Oil goes into the tank of a lubrication pump from a can with a 25 mm spout. Design the neck it is poured through, which stands in the tank's steel cover plate.

Heights are from the plate's top face:

- Plate: 2.5 mm thick, with a 37.5 mm hole. Four notches, 2.6 mm in diameter, are centred on a 37 mm circle at 90 degrees.
- Cap: M40 x 1.5 inside, 11 mm of thread, its foot 1.3 mm up when shut. Its inside is free to 14.8 mm up.
- Cap gasket: a flat ring of 40 mm bore, lying on the plate round the neck.
- Strainer: a basket 33.4 mm across that hangs in the neck by a rim 37.4 mm across and 1 mm thick.

The cap is tightened to about 1 N m; the neck must neither turn nor lift. Mineral oil inside, coolant splash outside. Yearly need: 4,000.

The neck must pass a 25 mm spout, hold a strainer and stay put when the cap is turned. I turn it from 6061 aluminium in the T4 temper, which is still soft enough to be rolled over in the plate.

The M40 x 1.5 part stands 11 mm high and rests on the plate with a shoulder. Below it a 37 mm skirt, only 1.5 mm thick, goes through the hole and is rolled out to 40 mm underneath. Shoulder and rolled edge each overlap the 37.5 mm hole by 1.25 mm a side, so the neck needs no screws or nut.

A rolled edge alone could slip round. Four 2.5 mm lugs, staked into the plate's notches, take the cap's torque: 1 N m / 18.5 mm = 54 N.

The bore is 34 mm, 0.3 mm clear of the basket all round. The flat top is 38 mm across and carries the basket's whole rim.

The part in build123d (millimetres):

```python
"""Filler neck."""

from build123d import *

DOWN = (Align.CENTER, Align.CENTER, Align.MAX)
PLATE_T = 2.5
NECK_D = 40
NECK_H = 11
NECK_BORE = 34
NECK_SKIRT = 37
NECK_FLARE = 1
NECK_LUG_D = 2.5


def turned(*points):
    """A solid of revolution about z from (radius, height) corners."""
    with BuildPart() as solid:
        with BuildSketch(Plane.XZ):
            Polygon(*points, align=None)
        revolve(axis=Axis.Z)
    return solid.part


def toward(angle, length):
    return Vector(length, 0, 0).rotate(Axis.Z, angle)


NECK_LUGS = [toward(90 * k, NECK_SKIRT / 2) for k in range(4)]

bore, skirt, r, flare = NECK_BORE / 2, NECK_SKIRT / 2, NECK_D / 2, -PLATE_T - NECK_FLARE
with BuildPart() as neck:
    add(turned((bore, NECK_H), (r - 1, NECK_H), (r, NECK_H - 1), (r, 0), (skirt, 0), (skirt, -PLATE_T), (r, -PLATE_T), (r, flare), (bore, flare)))
    with Locations(*NECK_LUGS):  # staked into notches of the plate, they take the torque of the cap
        Cylinder(NECK_LUG_D / 2, PLATE_T, align=DOWN)

result = neck.part
```
